This panel closes the rear of a hospital robot's cabinet and carries an emergency stop button that people will hit hard. Measured up from the top of the cover below, the hood's rim is at 720 mm; the side skins are 560 mm apart over their outsides and end 349 mm from the cabinet's middle, and both neighbouring covers end about 410 mm from it with corner radii of about 55 mm. Inside, 10 mm ribs support it from 6, 356 and 706 mm upward, and a frame rail lies 347 mm from the middle; the stop button (22.5 mm hole, 40 mm deep) sits centrally at 665 mm, with two 19 mm controls (19.5 mm holes) 70 mm to either side. The front end takes the same panel without controls, and each is needed 200 times a year.

Front and rear differ only in three holes, so both come off one forming tool and the holes are routed afterwards. Pressure-formed ABS suits 400 panels of this size, where an injection tool would not pay.

In plan the panel is a shallow tray, 560 mm wide and 60 mm deep, with 55 mm corners to match its neighbours and 3 degrees of draft. Top and bottom are open: the tool is longer than the panel, which is cut to 717.5 mm, leaving 1.5 mm below and 1 mm above.

The wall is 3 mm, which the controls' nuts clamp directly. The stop button lies about 40 mm under the top rib, so a blow passes into the rib after little bending. Behind the button's body 23 mm remain to the frame rail, enough for its leads to turn.

CAD program (OpenSCAD, mm):

```openscad
/* Rear panel. The origin lies in the plane of its open rim, at the middle of its width and height; y is up and z points out of the cabinet.
SKIN_Z and REAR_CONTROLS_Z are heights above the floor, where the top of the cover below lies at 340. */

$fn = 96;

BODY_W = 560;
BODY_R = 55;
SHELL = 3;  // wall of the large formed covers
DRAFT_ANGLE = 3;
DRAFT = tan(DRAFT_ANGLE);
SKIN_Z = 341.5;
SKIN_H = 717.5;
PANEL_DEPTH = 60;
STOP_D = 22;
BUTTON_D = 19;
STOP_HOLE = STOP_D + 0.5;  // the stop button's hole is to IEC 60947-5-1, which has no 19 mm size
BUTTON_HOLE = BUTTON_D + 0.5;
REAR_CONTROLS_Z = 1005;  // close under the top rib, which takes a blow on the stop button
REAR_CONTROLS_X = 70;
ARC_STEPS = 32;

// Holes that go in from each place, against its z.
module drill(d, depth, places) {
    for (place = places)
        translate(place - [0, 0, depth])
            cylinder(d = d, h = depth);
}

function arc(centre, r, from, to) =
    [for (i = [0:ARC_STEPS])
        let (a = from + (to - from) * i / ARC_STEPS)
        centre + r * [cos(a), sin(a)]];

// The end panel in plan: x across, y out from its rim.
module panel_section(wall = 0, past = 0) {
    half = BODY_W / 2 - wall;
    depth = PANEL_DEPTH - wall;
    r = BODY_R - wall;
    cy = depth - r;
    cx = half - DRAFT * cy - r / cos(DRAFT_ANGLE);
    polygon(concat(
        [[-half - DRAFT * past, -past], [half + DRAFT * past, -past]],
        arc([cx, cy], r, DRAFT_ANGLE, 90),
        arc([-cx, cy], r, 90, 180 - DRAFT_ANGLE)
    ));
}

module front_panel() {
    rotate([90, 0, 0])
        difference() {
            linear_extrude(height = SKIN_H, center = true)
                panel_section();
            linear_extrude(height = 2 * SKIN_H, center = true)
                panel_section(SHELL, 1);
        }
}

REAR_CONTROLS = [for (x = [0, -REAR_CONTROLS_X, REAR_CONTROLS_X])
    [x, REAR_CONTROLS_Z - SKIN_Z - SKIN_H / 2]];
REAR_HOLES = [STOP_HOLE, BUTTON_HOLE, BUTTON_HOLE];

difference() {
    front_panel();
    for (i = [0:len(REAR_HOLES) - 1])
        drill(REAR_HOLES[i], SHELL + 2,
              [[REAR_CONTROLS[i][0], REAR_CONTROLS[i][1], PANEL_DEPTH + 1]]);
}
```
